The suction fan of a street sweeper blows out rearward over the hopper's flat roof, 1.6 m above the road. That's face height for anyone behind. Design what turns this air upward.

- The outlet is 234 mm wide and 102 mm high, and stands on the roof. The part's datum lies on the roof, 20 mm behind the outlet's end.
- 0.65 m³/s leaves at 31 m/s, damp and with fine dust in it.
- Door hinges stand on the roof 330 mm behind the datum, and the jet should pass over them.
- Hoses run 140 mm to one side of the outlet's centreline. A cable also crosses about 180 mm behind the datum, 30 to 60 mm above the roof, and two hoses cross 200 to 235 mm behind it, 65 to 105 mm above the roof.
- The roof is 2.5 mm stainless sheet.
- It mustn't throttle the fan noticeably.
- Quantity: 150 a year.

The jet needs turning, not stopping, so the vane is a smooth ramp: 3 mm stainless 304, laser-cut, rolled and welded to the roof. The same steel as the roof makes an easy weld and stands the damp dust.

It starts flat on the roof, curves with a 120 mm inside radius and leaves at 60°. A sharp fold would hold the air back more. The sheet is 234 mm wide, like the outlet, and rises about 148 mm, so it also catches the top of a jet that starts 102 mm high and spreads. It ends about 195 mm behind the datum, well ahead of the hinges, and stays 23 mm clear of the hoses.

The air pushes with 1.2 × 0.65 × 31 = 24 N, and a turn of 60° puts the same on the vane. So the load is small; the 3 mm sheet is there against flutter and knocks. The sides are open, and some air will spill there.

The model, in CadQuery:

```python
"""Exhaust vane. It turns the free jet up, over the door's hinges and over people behind."""

import math
import cadquery as cq

PLATE_T = 3
SCROLL = [(100, 300), (100, 232, 8), (-245, 232, 225), (-245, -275, 240), (310, -275, 270), (310, 300)]
SILENCER_W = SCROLL[-1][0] - SCROLL[0][0] + 24
VANE_FOOT, VANE_L, VANE_ANGLE, VANE_R = 110, 170, 60, 120


def sin(degrees):
    return math.sin(math.radians(degrees))


def cos(degrees):
    return math.cos(math.radians(degrees))


def tan(degrees):
    return math.tan(math.radians(degrees))


def bend(radius, angle):
    """A point on the vane's bend, at an angle from the bend's start."""
    outside = VANE_R + PLATE_T
    start = VANE_FOOT - outside * tan(VANE_ANGLE / 2)
    return start + radius * sin(angle), outside - radius * cos(angle)


tip = (VANE_FOOT + VANE_L * cos(VANE_ANGLE), VANE_L * sin(VANE_ANGLE))

result = (
    cq.Workplane("YZ")
    .moveTo(0, 0)
    .lineTo(*bend(VANE_R + PLATE_T, 0))
    .threePointArc(bend(VANE_R + PLATE_T, VANE_ANGLE / 2), bend(VANE_R + PLATE_T, VANE_ANGLE))
    .lineTo(*tip)
    .lineTo(tip[0] - PLATE_T * sin(VANE_ANGLE), tip[1] + PLATE_T * cos(VANE_ANGLE))
    .lineTo(*bend(VANE_R, VANE_ANGLE))
    .threePointArc(bend(VANE_R, VANE_ANGLE / 2), bend(VANE_R, 0))
    .lineTo(0, PLATE_T)
    .close()
    .extrude(SILENCER_W / 2, both=True)
)
```
